- Covers the open top end of a mast column, and the gap behind it, against dust and fingers.
- Datum: midway between two M4 threads in the column's end, which are 50 apart along x.
- The column's end is a channel: x -45 to 45, y -34 to 6, open toward -y.
- Behind it, from x -70 to -45, runs a beam whose top is 12 lower.
- A left and a right column need one each: 400 a year.
- No load beyond a hand or a dropped tool. Keep it low: the truck's top is only 51 above the column's end, and the navigation lidar looks out across it.

A flat plate is enough here, since the column's end is flat and the beam behind it lies lower. It is laser-cut from 3 mm DC01 and powder coated.

The plate is 117 x 40. It follows the column's outline on three sides and runs back over the beam, with 2 mm to spare, so the 12 mm step is roofed over. The corners have a radius of 2 mm.

Two plain 4.5 mm holes take the M4 screws. They lie off the plate's middle, over the column's web, so left and right differ. Because the holes aren't countersunk, the same plate turned over fits the other column, and one part number serves both.

The model, in CadQuery:

```python
"""Mast cap.

x counts from the truck's nose, so the brief's datum lies at x = 398.
z = 0 is the plate's mid-thickness, 1.5 above the column's end.
"""

import cadquery as cq

SHEET = 3
MAST_X = 353
MAST_W = 90
MAST_D = 40
MAST_T = 12
BODY_END = MAST_X + MAST_W
MAST_MID = MAST_X + MAST_W / 2
HEAVY = 25  # the head beam's plate, and heavy flat bar
BEAM_X = MAST_X - HEAVY
CAP_HOLES = [(MAST_MID + dx, 0) for dx in (-25, 25)]
CLEAR = {2: 2.4, 3: 3.4, 4: 4.5, 5: 5.5, 6: 6.6, 8: 9, 10: 11, 12: 13.5}

cap = (  # turned over for the other side
    cq.Workplane("XY", origin=(BEAM_X - 2, MAST_T / 2 - MAST_D, 0))
    .box(BODY_END - (BEAM_X - 2), MAST_D, SHEET, centered=(False, False, True))
    .edges("|Z")
    .fillet(2)
    .faces(">Z")
    .workplane(origin=(0, 0, 0))
    .pushPoints(CAP_HOLES)
    .hole(CLEAR[4])
)

result = cap
```
